Our coffee machine's pump shakes at mains frequency, and we don't want to hear that through the housing. Two of these hang it on an upright inner wall, one at each end of the pump.

From the pump's upright axis, the wall's near face is 34 mm away and the wall is 3 mm thick. It has a slot for each mount, 16 mm wide and 6 mm high, level with the mount. The pump weighs 420 g, has a round neck of 20 mm at each end, and its 48 mm square body fills the 58 mm between the mounts. The line fits them by hand, from the pump's side of the wall, and they should need no other parts. The place is warm, with the odd splash of water. That makes 40,000 a year.

The mount has to be soft and hold itself, so it is a single flat piece of EPDM rubber, which stands warmth and water. With one outline and one hole it can be cut from 6 mm sheet on a steel-rule die, and needs no mould. The sheet's thickness also fills the slot's height.

A 19.6 mm hole stretches over the 20 mm neck and grips it. Around it the plate is 34 mm wide, so about 7 mm of rubber is left at the sides. Toward the wall it narrows to a 16 mm neck that fills the slot. Behind the wall it widens to 20 mm, a 2 mm barb on each side, then tapers to 12 mm so that it can be pushed in by hand.

The pump's 4.1 N, 34 mm from the wall, pulls on the upper mount with only 4.1 x 34 / 64 = 2.2 N. How much noise gets through is to be tested.

The part in FreeCAD (millimetres):

```python
"""Pump mount."""

import FreeCAD as App
import Part
from FreeCAD import Vector

BULK = 206
PLATE = 3
PUMP_Y = 172
MOUNT_T = 6
MOUNT_HOLE, MOUNT_REACH = 19.6, BULK - PUMP_Y
MOUNT_SIDE = [(17, -17, 12), (17, MOUNT_REACH, 1), (8, MOUNT_REACH, 0), (8, MOUNT_REACH + PLATE, 0), (10, MOUNT_REACH + PLATE, 0), (6, MOUNT_REACH + 11, 1)]
MOUNT = MOUNT_SIDE + [(-x, y, r) for x, y, r in MOUNT_SIDE[::-1]]

outline = Part.makePolygon([Vector(x, y, 0) for x, y, r in MOUNT + MOUNT[:1]])
p = Part.Face(outline).extrude(Vector(0, 0, MOUNT_T))
for x, y, r in MOUNT:
    if r:
        corner = [e for e in p.Edges if all(abs(v.X - x) < 1e-6 and abs(v.Y - y) < 1e-6 for v in e.Vertexes)]
        p = p.makeFillet(r, corner)

result = p.cut(Part.makeCylinder(MOUNT_HOLE / 2, MOUNT_T))
Part.show(result)
```
